The foot of each 12 kV pole needs bracing back to the earthing shaft, which is at earth potential. Measure from the shaft's axis: s along the strut toward the pole, falling at 23°, h square to it and upward, x sideways from the pole's middle.

- Shaft: 25 diameter, turns 62° in the strut, which itself stays still.
- Pole foot: a tongue 34 wide, centred, held by an M5 screw across it at s = 173, h = −4.5. The tongue's end is rounded to a radius of 9 about the screw. From there the tongue, 18 deep, rises toward the pole at 27° to the strut.
- A trip rod passes underneath at x = −5.3. Between s = 105 and 148 it has discs of 15 diameter whose tops lie at h = −16 to −20. They must stay free.
- Force: the handle's 200 N·m at the earthing blade's radius of 228 mm can push or pull the pole's foot with 880 N.

Surfaces collect dust and sometimes condensation, so water must not stand in it and the leakage path matters. Three per switch, 3,600 a year.

This brace joins live parts to an earthed shaft, so it has to be an insulator that also carries 880 N. It is cast epoxy, made by pressure gelation in a steel mould, which 3,600 a year justify.

The body is a channel, 44 wide and reaching 194 from the shaft's axis, open below and at the pole's end. Its inside is 34.4 wide at the top wall and, with the draft, 35.2 at the screw. It takes the 34 mm tongue, so the M5 screw bears in two walls. The screw's self-locking nut may only be run up until it touches: tightened, it would bend each wall 0.6 inward, which means about 80 MPa at the wall's root, and the resin breaks at about that. The rising tongue limits the strut's length: at s = 196 its top stands at h = 17.6, and a top wall that reached so far, with its underside at 17.5, would foul it by 0.1. The strut ends at s = 194, which leaves a gap of 0.8. The top wall is 4.5 thick. The section comes to roughly 440 mm² at the screw hole, so the load gives about 2 MPa on average, before bending. The core has 1° of draft and pulls out downward.

Five ribs stand 4 proud of the top and sides and lengthen the surface path there. The channel's inside is smooth, and the shortest path runs along it and round the lower edge, about 160 from the screw to the shaft. Falling dust doesn't reach it but condensation does, so 160 is the length to count on. On the flanks the ribs reach down to h = −20, level with the trip rod's discs. Because the channel is open, the discs run between the ribs' lower ends instead of hitting them.

At the shaft a hub of 50 diameter is bored 25.3, so the 25 mm shaft turns freely. A 6 mm hole through the top wall vents the channel.

CAD program (build123d, mm):

```python
"""Strut. Braces the column's foot against the earthing shaft; open below for the trip rod.

The origin lies on the shaft's axis, in the strut's middle; s runs along -y and h along +z.
"""

import math
from build123d import *

X = Vector(1, 0, 0)
Z = Vector(0, 0, 1)
CUT = Mode.SUBTRACT
DRAFT = 1


def polar(radius, angle, centre=(0, 0)):
    """(y, z) at a radius and an angle about a shaft."""
    return centre[0] - radius * math.cos(math.radians(angle)), centre[1] + radius * math.sin(math.radians(angle))


SHAFT_BORE = 25.2
COLUMN_TONGUE = 34
STRUT_HALF = 22
STRUT_WALL = 4.5
STRUT_LENGTH = 194  # at 196 the top wall would meet the rising tongue
STRUT_Z = (-15, 22)
STRUT_HUB_R = 25
STRUT_RIBS, STRUT_RIB_FIRST, STRUT_RIB_PITCH, STRUT_VENT = 5, 103, 20, 85
STRUT_BOLT_R, STRUT_BOLT_ANGLE = 173, -1.5


def side(x=0):
    """Sketch plane for (y, z), facing +x."""
    return Plane.YZ.offset(x)


def front(y=0):
    """Sketch plane for (x, z), facing -y."""
    return Plane.XZ.offset(-y)


def level(z=0):
    return Plane.XY.offset(z)


def outline(plane, points):
    """A polygon; a third number rounds that corner."""
    with BuildSketch(plane) as sketch:
        Polygon(*[p[:2] for p in points], align=None)
        for p in points:
            if len(p) > 2:
                fillet(sketch.vertices().sort_by_distance((*p[:2], 0))[0], p[2])
    return sketch.sketch


def oblong(plane, across, up, radius):
    return outline(plane, [(across[0], up[0], radius), (across[1], up[0], radius), (across[1], up[1], radius), (across[0], up[1], radius)])


def both(half, middle=0):
    return middle - half, middle + half


def boss(d, starts, way, length, mode=Mode.ADD):
    with Locations([Plane(start, z_dir=way) for start in starts]):
        Cylinder(d / 2, length, align=(Align.CENTER, Align.CENTER, Align.MIN), mode=mode)


def drill(d, starts, way, length):
    boss(d, starts, way, length, CUT)


def cored(sketch, depth):
    """A pocket that widens from its floor, the sketch, toward its mouth."""
    extrude(sketch, depth, taper=-DRAFT, mode=CUT)


def slab(sketch, thickness, radius):
    """A cast wall with rounded edges, half on each side of the sketch's plane."""
    with BuildPart() as wall:
        extrude(sketch, thickness / 2, both=True)
        fillet(wall.faces().filter_by(Plane(sketch.face())).edges(), radius)
    add(wall.part)


def bore(d, *centres):
    """Holes right through, parallel to the shafts."""
    drill(d, [(-600, *centre) for centre in centres], X, 1200)


low, high = STRUT_Z
back = [(0, 20), (-30, high + 3, 4), (-38, high, 4), (-64, high + 8, 10), (-STRUT_RIB_FIRST, high, 10), (-STRUT_LENGTH, high, 2)]
with BuildSketch(side()) as flank:
    add(outline(level(), [(0, -24), *back, (-STRUT_LENGTH, low, 6), (-70, low, 40)]))
    Circle(STRUT_HUB_R)
    fillet(flank.vertices().sort_by_distance((0, 0, 0))[:2], 2)
with BuildPart() as strut:
    slab(flank.sketch, 2 * STRUT_HALF, 1.5)
    for k in range(STRUT_RIBS):
        slab(oblong(front(-STRUT_RIB_FIRST - k * STRUT_RIB_PITCH), both(STRUT_HALF + 4), (low - 5, high + 4), 4), 5, 2)
    cored(oblong(level(high - STRUT_WALL), both(COLUMN_TONGUE / 2 + 0.2), (-STRUT_LENGTH - 5, -STRUT_HUB_R - 3), 2), -2 * STRUT_HUB_R)
    bore(SHAFT_BORE + 0.1, (0, 0))
    drill(6, [(0, -STRUT_VENT, 0)], Z, 2 * high)
    bore(5.3, polar(STRUT_BOLT_R, STRUT_BOLT_ANGLE))

result = strut.part
```
